In the sample bay of a bench analyser, a tube holder slides up and down a post. This part encloses the post and its rail, against fingers and splashes of sample and bleach. In mm, x runs out of the bay from the post's front face, y sideways from its middle, z up from the floor.

- Post: 46 wide, 10 thick, with M3 threads in both edges at x -5, z 217.
- Moving arm inside: its corner reaches x 17.5, y 16.5. Its blade, 6 wide, comes out on the centreline and sweeps z 40 to 164.
- Tube holder outside: its flat back slides at x 30.
- Bay walls: they meet at x -96, y -7.8, and run outward at 45° on either side.
- Hood: its underside is at z 209, with an opening 57 wide. A probe arm crosses the post at z 253.
- Output is 400 a year.

The moving arm and the tube holder leave a narrow gap for the wall between them. A round nose of 23 mm inner radius, centred 3 mm ahead of the post, passes the arm's corner by 1 mm. With a 3 mm wall its outside stays 1 mm short of the tube holder.

The section is the same all the way up, so it is cut flat from PC-ABS sheet and bent hot into a U. Its sides lie on the post's edges, which hold it square. Two 3.4 mm screw holes sit 8 mm above the hood's underside, out of sight.

The slot is cut before bending, so its sides stay square to the wall: 7.9 mm apart outside and 7 mm inside. That leaves the blade 0.5 mm on each side. The slot runs 12 mm below the blade's travel and 2 mm above it.

The bay's corner lies off the centreline, so one side is 15 mm longer than the other. Both end about 1 mm from the walls.

The model, in OpenSCAD:

```openscad
// Column. The post's front face is at x 98 here, and the floor at z 17.

$fn = 96;
eps = 0.01;

CLEAR_3 = 3.4;

WALL = 3;
FOOT_H = 12;
SHEET = 2;
FLOOR_Z = FOOT_H + WALL;
FLOOR_TOP = FLOOR_Z + SHEET;
COLUMN_X = 101;
COLUMN_R = 26;
COLUMN_TAILS = [22, 37];
COLUMN_TOP = 244;
SLOT_W = 8;
SLOT_Z = [45, 183];
POST_X = [88, 98];
POST_MID = (POST_X[0] + POST_X[1]) / 2;
SCREW_Z = 234;

module oblong(x0, x1, y0, y1, r) {
    offset(r) offset(delta = -r)
        translate([x0, y0]) square([x1 - x0, y1 - y0]);
}

module stadium(r) {
    hull()
        for (x = [0, COLUMN_X])
            translate([x, 0]) circle(r);
}

module column_plan() {
    intersection() {
        difference() {
            stadium(COLUMN_R);
            stadium(COLUMN_R - WALL);
        }
        polygon([
            [COLUMN_TAILS[0], -30], [150, -30], [150, 30],
            [COLUMN_TAILS[1], 30], [COLUMN_TAILS[1], 0], [COLUMN_TAILS[0], 0]
        ]);
    }
}

// the slot's sides stand square to the wall
module slot() {
    intersection() {
        translate([0, 0, SLOT_Z[0] - 1])
            linear_extrude(SLOT_Z[1] - SLOT_Z[0] + 2)
                polygon([
                    [COLUMN_X, 0],
                    [COLUMN_X + 2 * COLUMN_R, -SLOT_W],
                    [COLUMN_X + 2 * COLUMN_R, SLOT_W]
                ]);
        rotate([90, 0, 90])
            linear_extrude(150)
                oblong(-SLOT_W / 2 - 0.1, SLOT_W / 2 + 0.1, SLOT_Z[0], SLOT_Z[1], 3);
    }
}

module column_screws() {
    for (side = [-1, 1])
        translate([POST_MID, side * COLUMN_R, SCREW_Z])
            rotate([side * 90, 0, 0])
                translate([0, 0, -eps])
                    cylinder(d = CLEAR_3, h = WALL + 2 * eps);
}

module column() {
    difference() {
        translate([0, 0, FLOOR_TOP])
            linear_extrude(COLUMN_TOP - FLOOR_TOP)
                column_plan();
        slot();
        column_screws();
    }
}

column();
```
